A 1 mm gap on a 20.01 mm shaft journal has to be filled so that a flexible ball bearing cannot creep off its cam. Zero is the face of a shaft bearing below. Its inner ring, 23.8 mm outside, turns with the shaft; everything beyond 24.2 mm stands still. At 1 mm begin the cam, 25.9 × 24.1 mm, and the inner ring of the flexible bearing, which is 0.9 mm thick around it. A spring preload of 55 N passes through the gap. It all turns in grease at up to 8,500 rpm, and the shaft's end float is set here within 0.05 mm. 3,000 pieces a year.

The piece has to touch a small ring on one side and a larger one on the other, so it is a stepped washer. The hub, 23 mm across and 0.2 mm high, bears only on the shaft bearing's turning inner ring. The 27 mm flange above it, 0.8 mm thick, therefore runs 0.2 mm clear of the parts that stand still. It overlaps the flexible bearing's ring by about 0.5 mm even at the cam's lobes.

It is turned from C45 and parted off the bar. Both faces are ground parallel, because the width sets the end float and collars are picked by width at assembly. A bore of 20.05 mm slides over the journal with 0.04 mm of play; the faces do the work, so it needs no closer fit. The bore's edge on the cam side has a 0.3 mm chamfer.

CAD program (FreeCAD, mm):

```python
"""Collar. Its hub bears on the support bearing's inner ring, its flange keeps the wave bearing on the cam."""

import FreeCAD as App
import Part
from FreeCAD import Vector

EDGE = 0.3
WAIST_D = 23
SHOULDER_D = 27
COLLAR_W, COLLAR_FLANGE_W, COLLAR_BORE = 1, 0.8, 20.05


def half_section(*corners):
    """Face of a turned piece, from (diameter, height) corners."""
    points = [Vector(d / 2, 0, z) for d, z in corners]
    return Part.Face(Part.makePolygon(points + points[:1]))


hub = COLLAR_W - COLLAR_FLANGE_W
collar = half_section(
    (COLLAR_BORE, 0),
    (WAIST_D, 0),
    (WAIST_D, hub),
    (SHOULDER_D, hub),
    (SHOULDER_D, COLLAR_W),
    (COLLAR_BORE + 2 * EDGE, COLLAR_W),
    (COLLAR_BORE, COLLAR_W - EDGE),
).revolve(Vector(0, 0, 0), Vector(0, 0, 1), 360)

result = collar
Part.show(result)
```
